A laboratory balance is levelled by two front feet, each turned by hand. Your part is the wheel that the fingers turn and that stands on the bench.

It turns together with a steel M6 × 20 hexagon screw, head 10 across flats and 4 high, which points up into a thread in the base. Take the bench as zero. The base's underside is 10 mm above it in the middle setting, and the foot must be able to shorten by 1.3 mm from there. The screw's axis lies 14 mm inside the base's lower side edge, and fingers reach the wheel from that side.

Turning takes up to 45 N mm. With a hand pressing on the pan's rim, one foot carries about 42 N. Benches are wiped with water or 70% ethanol. We need 8,000 wheels a year.

The wheel must pass 45 N mm from the fingers to a screw and stand under 42 N. I mould it in PA6-GF30 over the screw's head. The hexagon then carries the torque, and no joint can work loose.

It is 33 mm across. That puts its edge about 2 mm outside the base, where a finger finds it, and the turning force is 45 / 16.5 = 2.7 N. Thirty-six grooves round the edge give grip.

The top is 7.5 mm above the bench, so the foot can shorten by 2.5 mm before it meets the base; 1.3 mm is asked. Only a flat sole 12 mm across touches the bench, at 42 / (π × 6²) = 0.4 MPa. The outer skirt ends 2 mm higher and stays clear of it.

Between hub and skirt the wheel is cored from below to a 2.5 mm disc, as a solid one would sink. The plastic is 1.5 mm thick under the screw's head and 2 mm over it.

CAD program (OpenSCAD, mm):

```openscad
// Foot wheel.

$fn = 96;

WHEEL_D = 33;
WHEEL_Z = [2, 7.5];
WHEEL_RIBS = 36;
STUD_Z = 5.5;
eps = 0.01;

low = WHEEL_Z[0];
high = WHEEL_Z[1];
r = WHEEL_D / 2;

// ISO 4017.
module bolt(d, length, flats, head) {
    translate([0, 0, -length])
        cylinder(d = d, h = length + eps);
    cylinder(r = flats / 2 / cos(30), h = head, $fn = 6);
}

// A groove between two ribs, wider at the top.
module groove() {
    flare = (0.95 - 0.8) / (high - low);
    translate([0, 0, low - eps])
        cylinder(r1 = 0.8 - flare * eps, r2 = 0.95 + flare * eps, h = high - low + 2 * eps);
}

difference() {
    rotate_extrude()
        polygon([
            [0, high], [r - 0.8, high], [r - 0.1, high - 0.8], [r, low],
            [r - 2.4, low], [r - 2.6, high - 2.5], [8.2, high - 2.5],
            [8, 0.6], [6, 0], [0, 0]
        ]);

    for (i = [0 : WHEEL_RIBS - 1])
        rotate([0, 0, (i + 0.5) * 360 / WHEEL_RIBS])
            translate([r + 0.2, 0, 0])
                groove();

    translate([0, 0, STUD_Z])
        rotate([180, 0, 0])
            bolt(d = 6, length = 20, flats = 10, head = 4);
}
```
